This gear sits on a short shaft in a robot's wrist and drives the wheel on the bend reducer.

- The wheel: module 2, 88 teeth, spur, on an axis 132 mm away. Its teeth lie between 114 and 129 mm along the shaft.
- The shaft: 30 mm involute spline, module 0.5, 58 teeth, 20° pressure angle. A bearing's inner ring ends at 108 mm and must be held there; a snap ring sits at 128 mm.
- The bearing's housing surrounds the shaft up to 111 mm, with an opening of 41 mm.
- Torque: 12 N m in steady running and 36 N m at peak, both ways, up to 3,300 rpm in grease.
- Play between the teeth shows up at the tool, so keep it small.
- Our shop can't finish hardened teeth. 1,000 a year.

An axis distance of 132 mm less the wheel's pitch radius of 88 mm leaves 44 mm, so the gear has 44 teeth of module 2 and the pair reduces 2:1.

The teeth run from 114 to 128 mm, 14 mm wide, and meet the wheel over their whole width. Below them a hub 36 mm across and 6 mm long passes through the housing's 41 mm opening and presses on the bearing's inner ring. It also keeps the teeth 3 mm clear of the housing.

At peak the teeth carry 36 N m / 0.044 m = 820 N. Over 14 mm at module 2 that bends them with roughly 70 MPa. Wear under constant reversing is the harder test, so the gear is hobbed from 16MnCr5 and case-hardened. The flanks go out for honing, which removes the hardening distortion and lets the play stay small. The bore is splined to suit the shaft.

The model, in CadQuery:

```python
"""Bend transfer pinion."""

import math
import cadquery as cq

SPLINE = 0.5
SPLINE_PLAY = 0.03
LEAD_IN = 0.5
BACKLASH = 0.02  # in modules, off each gear; the hardened flanks go out to be honed, as the shop has no machine for it

module, teeth = 2, 44
bore = 30
z0, z1 = 114, 128
hub_d, hub_length = 36, 6


def polar(r, angle, x=0, y=0):
    return x + r * math.cos(math.radians(angle)), y + r * math.sin(math.radians(angle))


def flank(module, teeth, r, thinned=BACKLASH):
    """Half the angle of an involute tooth at a radius, in degrees."""
    pitch, pressure = module * teeth / 2, math.radians(20)
    roll = math.acos(min(pitch * math.cos(pressure) / r, 1))
    return math.degrees((math.pi / 2 - thinned) / teeth + math.tan(pressure) - pressure - math.tan(roll) + roll)


def toothed(plane, module, teeth, thinned=BACKLASH):
    pitch = module * teeth / 2
    radii = (pitch - 1.25 * module, pitch, pitch + module + 0.05)
    for k in range(teeth):
        rise, fall = ([polar(r, k * 360 / teeth + side * flank(module, teeth, r, thinned)) for r in radii] for side in (-1, 1))
        plane = plane.lineTo(*rise[0]) if k else plane.moveTo(*rise[0])
        plane = plane.threePointArc(rise[1], rise[2]).lineTo(*fall[2]).threePointArc(fall[1], fall[0])
    return plane.close()


def spline_teeth(d):
    return round(d / SPLINE) - 2


start = z0 - hub_length
length = z1 - start
hub_r = hub_d / 2
tip_r = module * (teeth + 2) / 2
bore_r = bore / 2 - 2 * SPLINE

blank = (
    cq.Workplane("XZ")
    .polyline([
        (hub_r - LEAD_IN, start),
        (hub_r, start + LEAD_IN),
        (hub_r, z0),
        (tip_r - LEAD_IN, z0),
        (tip_r, z0 + LEAD_IN),
        (tip_r, z1 - LEAD_IN),
        (tip_r - LEAD_IN, z1),
        (bore_r + LEAD_IN, z1),
        (bore_r, z1 - LEAD_IN),
        (bore_r, start + LEAD_IN),
        (bore_r + LEAD_IN, start),
    ])
    .close()
    .revolve(360, (0, 0, 0), (0, 1, 0))
)

gear = toothed(cq.Workplane("XY", origin=(0, 0, start - 1)), module, teeth).extrude(length + 2)

spline_bore = toothed(
    cq.Workplane("XY", origin=(0, 0, start)), SPLINE, spline_teeth(bore), BACKLASH - SPLINE_PLAY / SPLINE
).extrude(length)

result = blank.intersect(gear).cut(spline_bore)
```
